The lower arm of a floor-standing robot swings between two sloping faces on its cast turret. Pads on those faces keep metal off metal when the arm comes down on them.

- Two pads share each face. The front pair lies 200 mm from the arm's pivot and the rear pair 258 mm, measured along the slope. Each pad's length runs along the slope. The front pads sit 78 mm to each side of the turret's middle, the rear pads 40 mm.
- Measured the same way, the front face runs from 154 to about 236 mm, and the rear face only from 235 to about 268 mm.
- A round hand lid is let into the arm's back, to the right of the middle. Its recess reaches to 255 mm from the pivot. The lid lies nearly 2 mm deep, but its screw heads stand nearly 2 mm proud of the arm, out to 244 mm.
- Worst resting load: the laden arm with its brake released, 1,270 N m about the pivot. At 200 mm that is 3.2 kN a pad. A full-speed crash is not their duty.
- At the end of normal travel about 10 mm remain between the rear face and the arm. At the front pads it is a little over 5 mm at the end nearer the pivot, and 10 mm at the other.
- The faces are flat and painted. Oil mist and grease are present.
- Need: 1,600 a year.

Oil and grease rule out natural rubber, so the pad is NBR. It is a plain rectangle, 56 x 22 mm, cut from 6 mm sheet on a steel-rule die. That die is cheap, and one shape serves all four places.

At the rear the pad does not fit lengthwise at 258 mm. It reaches from 230 to 286 mm, and so overhangs the face by 5 mm at one end and by up to 18 mm at the other. So the turret's designer is asked to place the rear pads turned a quarter, with the 56 mm across the slope, and centred 255 mm from the pivot and 34 mm to each side of the middle. They then reach from 244 to 266 mm, which the face has room for. The right one lies partly under the hand lid's recess, and only about 13 of its 22 mm meet the arm at first. With 2.5 kN a pad at that distance, this gives 2,500 / (56 x 13) = 3.4 MPa, which the rubber can still rest under. Nearer the pivot it would meet still less of the arm. The lower arm's designer is asked for countersunk M4 screws in the hand lid, since two of the present heads would stand right at the pad's edge.

Over the full face the load gives 3,200 / (56 x 22) = 2.6 MPa, which solid rubber can rest under. At 78 mm to each side of the middle, on a flat slope, the front pads do not get that full face. Toward their outer ends the arm falls away by nearly 5 mm, so they bear mostly on their inner halves, at about 3,200 / (28 x 22) = 5.2 MPa. Across the left one the arm's rounded shoulder also falls away by 12 mm, twice the rubber's thickness, so it bears only along its inner edge. The right one then takes most of the 6.4 kN, up to 6,400 / (28 x 22) = 10.4 MPa. So the turret's designer is asked to move the front pads in from 78 to 60 mm each side of the middle, where the shoulder falls away by only about 2 mm and the rubber can follow it. The casting is also to rise under each of them, from nothing at the inner end to 3 mm at the outer, so that less than 2 mm is left for the rubber to follow along its length. The outer end still has 10 - 3 - 6 = 1 mm free in normal travel. Even with two thirds of the 6.4 kN on the right pad, the mean is then 4,270 / (56 x 22) = 3.5 MPa, much as at the rear, with more at the inner end and less at the outer.

A thickness of 6 mm leaves about 4 mm free at the rear in normal travel, and the arm still meets rubber before metal. At the front the arm squeezes the pads' inner ends by about half a millimetre at the very end of its travel, which the rubber takes.

There are no holes. A screw head would stand in the way once the pad is squeezed, so the whole back is left as a bonding face. The corners have a 2 mm radius, because a sharp corner is where a glued pad starts to peel.

The model, in CadQuery, shows only the pad, which is the same at all four places:

```python
"""Buffer."""

import cadquery as cq

BUFFER_L, BUFFER_W, BUFFER_T = 56, 22, 6

length = BUFFER_L
width = BUFFER_W
thickness = BUFFER_T

result = (
    cq.Workplane("XY")
    .rect(length, width)
    .extrude(thickness)
    .edges("|Z")
    .fillet(2)
)
```
